- Carries two stirring discs under one vertical ram, across a vat 950 mm wide.
- Datum: the ram axis.
- Ram end: a round 304 spigot of 29.8 mm passes down through the bar and is to be welded in.
- Discs: each hangs on a stem with an M12 stud through the bar and a nut on top, normally 109 mm in front of the axis and 336 mm behind it. Their distance must be settable from 380 to 500 mm with hand tools.
- Each stud has a 25 mm sleeve round it to take the nut's clamping force, so the bar must have room for that inside.
- Load at the far stem: 718 N vertically, or 1,023 N sideways, 157 mm below the bar's middle.
- Often under water, neutral, 50 °C. 30 a year.

A bar that is bent both ways and also twisted suits a closed section. I saw 615 mm of 47.6 mm square 304 tube with a 3.2 mm wall. The 41 mm inside leaves room for the 25 mm sleeves, and the flat faces give the stems a seat.

Both walls are milled with two slots, 122 × 13 mm. An M12 stud can move 109 mm in each, so the discs can stand from 336 to 554 mm apart. The slots end 23 and 25 mm from the bar's ends.

A 30 mm hole through both walls takes the ram's spigot. This is the weakest place in bending: 718 N × 336 mm over 3,500 mm³ gives 69 MPa, even if the welded spigot adds nothing. Sideways load gives 50 MPa there, and its twist of 161 N m puts about 13 MPa of shear in the closed tube. Beside the slots the twist stresses the walls more, which a load test must settle. The tube's ends stay open.

The part in CadQuery (millimetres):

```python
"""Crossbar."""

import cadquery as cq

STUB_SPIGOT = 30
BAR = 47.625
BAR_WALL = 3.175
BAR_R = 5
BAR_FRONT = -218
BAR_LENGTH = 615
STEM_YS, BAR_SLOT, BAR_SLOT_WIDTH, BAR_SLOT_OFFSET = (-109, 336), 122, 13, -25


def rounded_bar(size, radius):
    return (
        cq.Workplane("XZ", origin=(0, BAR_FRONT, 0))
        .rect(size, size)
        .extrude(-BAR_LENGTH)
        .edges("|Y")
        .fillet(radius)
    )


def bar_slots():
    return (
        cq.Workplane("XY")
        .pushPoints([(0, y + BAR_SLOT_OFFSET) for y in STEM_YS])
        .slot2D(BAR_SLOT, BAR_SLOT_WIDTH, 90)
        .extrude(BAR, both=True)
    )


spigot_hole = cq.Workplane("XY").circle(STUB_SPIGOT / 2).extrude(BAR, both=True)

bar = (
    rounded_bar(BAR, BAR_R)
    .cut(rounded_bar(BAR - 2 * BAR_WALL, BAR_R - BAR_WALL))
    .cut(bar_slots())
    .cut(spigot_hole)
)

result = bar
```
